- Job: a coloured "signal light" on the left of a toy robot's chest. It is decoration and does not light up.
- Datum: x to the robot's left from its middle, y up from the floor, z forward from the torso's side seam.
- It lies on the chest's double-curved skin (surface supplied). The skin has two round holes of 3.0 mm, along z, at (12, 212) and (16, 216).
- Neighbours, as edge lines before draft: a shield, 2.4 mm proud of the skin, through (9, 201), (5, 205), (3.4, 210.5), (8.8, 215.5) and (10.6, 224); a plate above, 1.5 mm proud, from (12.3, 222) to (25, 216); a panel below, 1.2 mm proud, from (10.2, 201.5) to (20, 209.3).
- Indoor play; fingernails will pick at its edges.
- 100,000 a year.

The insert carries no load, so colour, fit and a hold against fingernails decide it. I mould it in bright blue ABS, which needs no paint and cements well to a shell of the same plastic.

- **Height:** its face stands 2.2 mm above the skin. That is proud of the plate's edge and the lower panel, so it reads as a lamp, but 0.2 mm below the shield, which guards its inner edge.
- **Underside:** it follows the skin 0.05 mm above it, as room for cement.
- **Outline:** it keeps about 0.5 mm from its neighbours' edge lines, and more at two corners beside the shield. Draft opens the visible gap to about 1 mm.
- **Pegs:** two, 2.9 mm at the tip, enter the 3.0 mm holes. One would let the insert turn. They taper 0.6 degrees a side and point straight back, so face and pegs leave a two-plate mould along one line.

The model, in CadQuery:

```python
"""Blue insert."""

import math
import cadquery as cq

draft = 1.5  # skins
rib_draft = 0.6  # bosses, ribs and the edges of panels
cement = 0.05  # gap under cemented trim
peg_d = 3.0  # locating pegs of the trim
torso_front = ((
    (177, (33, 12), (28, 21), (18, 26), (7, 28)), (190, (31, 12), (26, 21), (17, 26), (7, 28)), (199, (31, 12), (26, 22), (17, 28), (7, 31)),
    (206, (36, 13), (30, 24), (19, 32), (7, 35)), (215, (43, 13), (34, 26), (20, 35), (7, 38)), (225, (46.5, 13), (36, 29), (21, 39), (7, 39)),
    (238, (45.2, 13), (39, 27), (22, 38), (7, 38)), (249, (44, 12), (38, 22), (22, 31), (7, 33)), (257, (43, 9), (37, 16), (22, 22), (7, 23)),
    (262.5, (42, 6), (36, 10), (22, 13), (7, 14))), 1, (2.5, 0.94, 0.93), (2.5, 0.95, 0.6))
chest_insert = [(13.9, 220.7), (11.7, 220.7), (9.3, 215.2), (3.9, 210.3), (5.4, 205.2), (10, 202), (19.5, 209.5), (23.5, 216.2)]
insert_pegs = ((12, 212, 33), (16, 216, 33.5))
END_WEIGHT = 10  # puts more of a skin's sections into its rounded ends


def mitre(a, b, c, first, second):
    """Corner b, after the sides ab and bc have moved to their left by first and second."""
    (ux, uy), (vx, vy) = [((q[0] - p[0]) / math.dist(p, q), (q[1] - p[1]) / math.dist(p, q)) for p, q in ((a, b), (b, c))]
    along, across = (second - first) * (ux * vy - uy * vx), (first + second) / (1 + ux * vx + uy * vy) / 2
    along /= -max(1 - ux * vx - uy * vy, 0.3) * (1 + ux * vx + uy * vy) * 2
    return b[0] - (uy + vy) * across + (ux + vx) * along, b[1] + (ux + vx) * across + (uy + vy) * along


def pad(points, z0, z1, lean=rib_draft):
    """An outline at z0, drawn to z1. It narrows on the way by lean degrees a side."""
    inset = (z1 - z0) * math.tan(math.radians(lean))
    head = [mitre(points[k - 1], p, points[(k + 1) % len(points)], inset, inset) for k, p in enumerate(points)]
    return (
        cq.Workplane("XY", origin=(0, 0, z0))
        .polyline(points).close()
        .workplane(offset=z1 - z0)
        .polyline(head).close()
        .loft(ruled=True)
    )


def post(at, d, z0, z1, lean):
    """A round of diameter d at z0 that narrows toward z1 by lean degrees a side."""
    end_r = d / 2 - (z1 - z0) * math.tan(math.radians(lean))
    return cq.Solid.makeCone(d / 2, end_r, z1 - z0, cq.Vector(*at, z0))


def even(rows, count):
    """Rows of numbers at even steps, on curves that pass through the given rows and never overshoot them."""
    steps = [math.hypot(b[0] - a[0], max(abs(v - u) for u, v in zip(a[1:], b[1:]))) for a, b in zip(rows, rows[1:])]
    rates = [[(v - u) / h for u, v in zip(a, b)] for a, b, h in zip(rows, rows[1:], steps)]
    slopes = [rates[0], *([2 * p * q / (p + q) if p * q > 0 else 0 for p, q in zip(a, b)] for a, b in zip(rates, rates[1:])), rates[-1]]
    out = []
    for i in range(count):
        s, k = i * sum(steps) / (count - 1), 0
        while k < len(steps) - 1 and s > steps[k]:
            s, k = s - steps[k], k + 1
        t, h = s / steps[k], steps[k]
        out.append([(1 + 2 * t) * (1 - t) ** 2 * a + t * (1 - t) ** 2 * h * p + t * t * (3 - 2 * t) * b + t * t * (t - 1) * h * q
                    for a, b, p, q in zip(rows[k], rows[k + 1], slopes[k], slopes[k + 1])])
    return out


def corners_of(row):
    """A row's corners, with the foot of each side wall on the parting plane and draft up to its head."""
    points = [(-x, z) for x, z in row[1:]] + list(row[:0:-1])
    (x0, z0), (x1, z1), slope = points[0], points[-1], math.tan(math.radians(draft))
    return [(x0, 0), (x0 + slope * z0, z0), *points[1:-1], (x1 - slope * z1, z1), (x1, 0)]


def sunk(sections, heights, depth):
    """The sections of a skin that lies depth under the given one, measured square to its surface."""
    out = []
    for k, points in enumerate(sections):
        low, high, shifts = max(k - 1, 0), min(k + 1, len(sections) - 1), []
        for i, (a, b) in enumerate(zip(points, points[1:])):
            dx, dz = [sum(sections[high][j][c] - sections[low][j][c] for j in (i, i + 1)) / 2 for c in (0, 1)]
            slope = (dx * (b[1] - a[1]) - dz * (b[0] - a[0])) / math.dist(a, b) / (heights[high] - heights[low])
            shifts.append(-depth * min(math.hypot(1, slope), 2.4))
        inner = [mitre(a, b, c, p, q) for a, b, c, p, q in zip(points, points[1:], points[2:], shifts, shifts[1:])]
        out.append([(points[0][0] - shifts[0], 0), *inner, (points[-1][0] + shifts[-1], 0)])
    return out


def closing(y, points, way, rise, keep_x, keep_z):
    """Rows that close a skin beyond y over rise, down to a drafted end face with keep_x of its width and keep_z of its height."""
    middle, rows = (points[0][0] + points[-1][0]) / 2, []
    for angle in (18, 36, 54, 70, 84):
        c, s = math.cos(math.radians(angle)), math.sin(math.radians(angle))
        shape = [(middle + (x - middle) * (keep_x + (1 - keep_x) * c), z * (keep_z + (1 - keep_z) * c)) for x, z in points]
        rows.append([y + way * rise * s, -way * END_WEIGHT * s, *(v for p in shape for v in p)])
    return rows


def arch(poles):
    """A smooth quadratic curve that touches the sides of the polygon through poles."""
    spans = len(poles) - 4
    knots = [-0.5, -0.5, *range(spans + 1), spans + 0.5, spans + 0.5]
    points, tangents = [], []
    for p, q, before, at, after in zip(poles, poles[1:], knots, knots[1:], knots[2:]):
        points.append(p + (q - p) * ((at - before) / (after - before)))
        tangents.append((q - p) * (2 / (after - before)))
    return cq.Edge.makeSpline(points, tangents=tangents, parameters=knots[1:-1], scale=False)


def skin(form, depth=0.0):
    """A smooth half body, or the body grown by -depth. It runs a little past the parting plane.

    form: (rows, crisp, bottom, top). A row is its y and the corners (x, z) of its section, from the wall in to the middle.
    crisp: 0 rounds the corners fully, 1 and 2 leave flats between them.
    bottom, top: (rise, keep_x, keep_z) closes that end."""
    rows, crisp, bottom, top = form
    fine = even([[row[0], *(v for p in corners_of(row) for v in p)] for row in rows], 3 * len(rows))
    heights = [row[0] for row in fine]
    sections = sunk([list(zip(row[1::2], row[2::2])) for row in fine], heights, depth)
    table = [[y, 0, *(v for p in points for v in p)] for y, points in zip(heights, sections)]
    for way, end, k in ((-1, bottom, 0), (1, top, -1)):
        table = [*table[::way], *closing(heights[k], sections[k], way, end[0] - depth, *end[1:])][::way]
    wires, tilt, drop = [], math.tan(math.radians(draft)), 4 + 0.6 * depth
    for y, lean, *flat in even(table, 30):
        points = list(zip(flat[::2], flat[1::2]))
        below = lambda foot, head, z: (foot[0] + (head[0] - foot[0]) * z / head[1], z)
        points = [below(points[0], points[1], -1), *points[1:-1], below(points[-1], points[-2], -1)]
        poles = [(a[0] + (b[0] - a[0]) * i / (crisp + 1), a[1] + (b[1] - a[1]) * i / (crisp + 1)) for a, b in zip(points, points[1:]) for i in range(crisp + 1)]
        poles = [(points[0][0] - tilt * drop, -drop), *poles, points[-1], (points[-1][0] + tilt * drop, -drop)]
        poles = [cq.Vector(x, y + lean / END_WEIGHT * tilt * z, z) for x, z in poles]
        wires.append(cq.Wire.assembleEdges([arch(poles), cq.Edge.makeLine(poles[-1], poles[0])]))
    return cq.Workplane(obj=cq.Solid.makeLoft(wires))


def trim(form, top, outline, pegs, z=-1.0, under=-cement):
    """A panel that lies on a skin, with its pegs."""
    panel = skin(form, -top).intersect(pad(outline, z, 60))
    body = skin(form, under)
    for *p, end in pegs:
        body = body.cut(post(p, peg_d - 0.2, end - 5, 60, -rib_draft))
    panel = panel.cut(body)
    for *p, end in pegs:
        panel = panel.cut(cq.Workplane("XY", origin=(*p, -8)).circle((peg_d + 1) / 2).extrude(end + 8))
    return panel


result = trim(torso_front, 2.2, chest_insert, insert_pegs, z=20)
```
